Inside a robot's shoulder, this hollow shaft joins a motor's rotor to the input of an 80 to 1 reducer, turning at up to 2400 rpm with 1.3 N m. Heights are from the input's end face, which is 34 mm across outside with a 21 mm bore and six M3 threads on a 27.5 mm circle. The rotor has a 40 mm bore, is 14 mm long, starts at 5.5 mm and is bonded on. A 35 x 47 x 7 mm bearing starts at 24.5 mm, followed by an encoder ring of 35 mm bore, 4 mm high. A cable sleeve of 18.9 mm, which turns only with the arm, passes through the middle. From 36 mm up an encoder board leaves 35 mm free across, and more electronics begin at 43 mm. The arm has 3.3 kg m²; 300 shafts a year.

Behind an 80 to 1 reducer, the shaft's inertia counts 80² = 6400 times at the arm. In aluminium that makes about 0.15 kg m²; steel would bring 0.4 against the arm's 3.3. So I turn it from 7075-T6.

A recess 3 mm deep centres it on the input's 34 mm rim. Six M3 screws run through its whole length and clamp it from above, where a key can reach them.

Outside, the steps follow the order of assembly: a 44 mm collar stops the rotor at 5.5 mm, the 40 mm seat has 0.03 mm of play for the bond, and the 35 mm journal is a light press fit for the bearing. The journal runs on to 36 mm and carries the encoder ring too.

The 21 mm bore clears the cable sleeve by 1 mm all round. Between the screw holes and the journal's surface 2 mm of wall remains.

The part in FreeCAD (millimetres):

```python
"""Rotor shaft. Here z counts from the reducer's mounting seat: the input's end face lies at z = 31.5, and up is the same as in the brief."""

import math
import FreeCAD as App
import Part
from FreeCAD import Vector

UP = Vector(0, 0, 1)
CLEAR = {2.5: 2.9, 3: 3.4, 4: 4.5, 5: 5.5, 6: 6.6}  # ISO 273, medium
LEAD_IN = 0.5
RING_PRESS = 0.01


def polar(radius, angle):
    return radius * math.cos(math.radians(angle)), radius * math.sin(math.radians(angle))


def ring(radius, angles, z):
    return [Vector(*polar(radius, a), z) for a in angles]


def evenly(count, first=0):
    return [first + k * 360 / count for k in range(count)]


UNIT_20 = dict(od=95, ft=8, pcd=84, body=74, depth=25.5, out=19, length=51.5, bore=21, shaft=26, out_d=62, out_pcd=46, out_n=8, out_m=4, in_d=34, in_pcd=27.5)
INPUT_REGISTER = 3
KIT_70 = dict(od=70, stack=10, ends=5, gap_d=51, bore=40, rim=2)
ROTOR_BOND = 0.03
STACK_Z = 39
ROTOR_BEARING, ROTOR_BEARING_Z, ROTOR_TOP, ROTOR_COLLAR_R = (35, 47, 7), 56, 67.5, 22  # 6807
INPUT_20 = UNIT_20["length"] - UNIT_20["out"] - 1


def drilled(shape, places, d, depth):
    return shape.cut([Part.makeCylinder(d / 2, depth, place, -UP) for place in places])


def chamfered(profile):
    """The corners (r, z) of a turned profile; a third number is a chamfer there."""
    points = []
    for k, (r, z, *size) in enumerate(profile):
        for other in (profile[k - 1], profile[(k + 1) % len(profile)]) if size else ():
            share = size[0] / math.dist((r, z), other[:2])
            points.append((r + (other[0] - r) * share, z + (other[1] - z) * share))
        if not size:
            points.append((r, z))
    return points


def half_section(profile):
    points = [Vector(r, 0, z) for r, z in chamfered(profile)]
    return Part.Face(Part.makePolygon(points + points[:1]))


def input_bolts(unit, z):
    return ring(unit["in_pcd"] / 2, evenly(6), z)


ROTOR_SEAT_R, ROTOR_JOURNAL_R = (KIT_70["bore"] - ROTOR_BOND) / 2, (ROTOR_BEARING[0] + RING_PRESS) / 2
ROTOR_PROFILE = [
    (UNIT_20["in_d"] / 2, INPUT_20 - INPUT_REGISTER, LEAD_IN), (ROTOR_COLLAR_R, INPUT_20 - INPUT_REGISTER, LEAD_IN), (ROTOR_COLLAR_R, STACK_Z - 2), (ROTOR_SEAT_R, STACK_Z - 2),
    (ROTOR_SEAT_R, ROTOR_BEARING_Z, LEAD_IN), (ROTOR_JOURNAL_R, ROTOR_BEARING_Z), (ROTOR_JOURNAL_R, ROTOR_TOP, LEAD_IN), (UNIT_20["bore"] / 2, ROTOR_TOP, 0.3),
    (UNIT_20["bore"] / 2, INPUT_20), (UNIT_20["in_d"] / 2, INPUT_20)]

shaft = half_section(ROTOR_PROFILE).revolve(Vector(0, 0, 0), UP, 360)
shaft = drilled(shaft, input_bolts(UNIT_20, ROTOR_TOP), CLEAR[3], ROTOR_TOP - INPUT_20)

result = shaft
Part.show(result)
```
